Between two Ø150 bodies of a robot arm runs a groove, through which fitters reach the coupling screws. This ring fills it.

Take the groove's fixed side face as datum. The other side face lies 8.0 mm away, with a 1 mm shelf beside the datum at 72.3 mm radius. At two of the three places in each arm, the far body turns against the fixed one at up to 120°/s, a full turn each way.

A rubber belt, made for a seat of 73.8 mm radius, is stretched over the ring afterwards. It should press its edge on the far face, and be kept off the fixed side's edge. The belt seals; your ring carries it and must let the far body turn without grease or squeal.

The ring has to come off and go back on over the Ø150 bodies by hand. 9,000 a year.

Dry sliding at 0.16 m/s (75 mm × 120°/s) points to PTFE. The ring is turned from tube.

It is 7.85 mm wide in the 8.0 mm groove, so 0.15 mm of play keeps it off the far face. Only the belt's edge touches there. Rubber grips the far face harder than PTFE grips the datum face, so belt and ring turn with the far body, and the ring slides on the datum face. The bore is Ø145.2, which clears the shelf by 0.3 mm a side, and by 0.12 mm once the belt has drawn the slit shut.

The wall is 1.2 mm, up to the belt's seat at 73.8 mm radius. On the fixed side the ring rises to 75 mm radius for 1.5 mm of its width. This lip stops the belt from creeping toward the fixed body.

A closed ring could not pass the Ø150 bodies. One slit lets it open by π × (150 − 145.2) = 15 mm, and the belt's tension draws it shut again. The slit is 1 mm wide and slanted by 30°, so on any line straight across the belt's seat it takes away only 2 mm of support (1 / sin 30°). On the ring's end faces the gap still runs square across, until the belt closes it.

CAD program (build123d, mm):

```python
"""Large slide ring. The slit lets it open over the Ø150 bodies, and the belt draws it shut."""

from dataclasses import dataclass
from build123d import *

SEAM_START = 5.5  # from the flange face to the slide ring
RING_WALL = 1.2  # slide ring, and the room for the belt over it
RING_SLIT = (1, 30)  # in a slide ring: width, slant
WALL = 3
DECK = 5  # wall behind the motor
BEARING_SPRING = 0.8  # fitted height of the spring behind the front bearing
HEAVY_WIRE = 2.6
BUSH_WALL = 1.5


@dataclass(frozen=True)
class Spindle:
    """Diameters of what turns with a motor; base, shoulder and elbow share one set"""

    name: str
    bearing: str
    journal: float
    bearing_outside: float
    bearing_width: float
    inner_ring: float
    cam_seat: float
    rotor_seat: float
    hub_seat: float
    bore: float
    axle: float
    axle_bore: float
    star_bore: float
    clip_groove: tuple  # for the clutch's lugless circlip: diameter, ring thickness
    star: float
    disc: float
    magnet: float
    lining: float
    lead_hole: float
    plug_row: float  # from the axis to the four plugs of the harness
    port_wire: float
    shaft_seal: tuple  # on the journal: outside, width
    axle_seal: tuple  # between shaft and axle: outside, width
    shaft_ring: tuple  # lugless retaining ring: groove diameter, thickness, breadth
    bore_ring: tuple  # likewise

    pin_radius = property(lambda s: s.star / 2 + 2.5)
    axle_foot = property(lambda s: s.axle + 0.5)
    axle_end = property(lambda s: s.axle - 1)
    hub_r = property(lambda s: s.star_bore / 2 - 0.1)
    eye = property(lambda s: s.axle_end / 2 + BUSH_WALL)  # radius of the hole in the guide plate


HEAVY = Spindle(
    "Large", "6805", 25, 37, 7, 28.8, cam_seat=28, rotor_seat=24, hub_seat=22, bore=18, axle=15, axle_bore=12, star_bore=30, clip_groove=(29, 1.2), star=56, disc=48, magnet=36,
    lining=40, lead_hole=10, plug_row=26, port_wire=HEAVY_WIRE, shaft_seal=(32, 4), axle_seal=(21, 3), shaft_ring=(24.2, 1.2, 2), bore_ring=(38.2, 1.5, 2.3),
)


@dataclass(frozen=True)
class Module:
    """One size of joint. Its origin is where the port's axis crosses the joint's, with z toward the lid and x out of the port."""

    name: str
    spindle: Spindle
    r: float  # barrel and port
    out: float  # to the face of the output flange
    port: float  # to the seat in the port
    top: float  # to the top of the lid
    rim: float  # to the middle of the slanted rim
    slant: float
    seam: float  # from the flange face to the barrel
    deck: float
    bolt: tuple  # coupling: thread, length, radius
    lid_angles: tuple
    lid_radius: float
    gear_size: int
    gear_r: float
    spline_r: float
    cup_r: float
    stack: tuple  # from the flange face: circular spline, outer ring, end plate, shoulder
    teeth_width: float
    gear_screw: tuple  # thread, length, radius
    flange_screw: tuple  # thread, length, radius
    motor: tuple  # stator, rotor, stack length, end turns
    grams: tuple  # flexspline, circular spline, wave generator, stator, rotor
    rating: tuple  # the gear's greatest mean N m, the joint's peak N m, degrees a second, A rms at that peak, the motor's N m per A
    clutch: tuple  # the slip clutch's wave spring: newtons as fitted, free length
    lead: float  # the wires of the motor and those in the axle

    end = property(lambda m: m.seam - m.out)
    shoulder = property(lambda m: m.stack[3] - m.out)
    stator_top = property(lambda m: m.deck - DECK - 1 - m.motor[3])
    flange_floor = property(lambda m: m.stack[0] - m.spindle.bearing_width - BEARING_SPRING)
    plate = property(lambda m: m.stack[3] - m.stack[2])
    rear_bearing = property(lambda m: m.stack[3] - m.spindle.shaft_seal[1] - 2 - m.spindle.bearing_width)  # from the flange face
    sleeve_r = property(lambda m: m.motor[0] / 2 + WALL)
    riser = property(lambda m: (m.sleeve_r + m.r - WALL) / 2)  # where the wires climb from the port
    board_r = property(lambda m: m.lid_radius + 5)
    gear_angles = property(lambda m: [(m.lid_angles[0] + a) % 360 for a in range(0, 360, 30)])


LARGE = Module(
    "Large", HEAVY, r=75, out=93, port=83, top=92, rim=55, slant=20, seam=13.5, deck=32, bolt=(6, 16, 65.5), lid_angles=(30, 90, 150, 210, 270, 330), lid_radius=60,
    gear_size=32, gear_r=71, spline_r=55, cup_r=40.5, stack=(15, 27, 57, 62), teeth_width=14, gear_screw=(5, 45, 66), flange_screw=(5, 20, 50),
    motor=(110, 64, 30, 9), grams=(1450, 1250, 300, 1450, 430), rating=(216, 330, 120, 18, 0.23), clutch=(350, 5.2), lead=HEAVY_WIRE,
)


def section(*corners, rounded=False):
    """Half section of a round piece. A corner is (radius, z) or (radius, z, its chamfer or radius)."""
    with BuildSketch(Plane.XZ) as half:
        with BuildLine():
            Polyline(*[c[:2] for c in corners], close=True)
        make_face()
        for r, z, size in (c for c in corners if len(c) == 3):
            (fillet if rounded else chamfer)(half.vertices().sort_by_distance((r, z, 0))[0], size)
    return half.sketch


def slide_ring_section(m):
    width = m.seam - SEAM_START - 0.15
    return section((m.r - 2 * RING_WALL, 0), (m.r, 0), (m.r, 1.5), (m.r - RING_WALL, 1.5), (m.r - RING_WALL, width), (m.r - 2 * RING_WALL, width))


def slit_plane(m):
    """On the outside of a slide ring, in the middle of its slit."""
    return Plane((m.r, 0, (m.seam - SEAM_START) / 2), x_dir=(0, 1, 0), z_dir=(1, 0, 0))


m = LARGE

with BuildPart() as ring:
    revolve(slide_ring_section(m), Axis.Z)
    with BuildSketch(slit_plane(m)):
        Rectangle(RING_SLIT[0], m.seam, rotation=RING_SLIT[1])
    extrude(amount=-3 * RING_WALL, mode=Mode.SUBTRACT)

result = ring.part
```
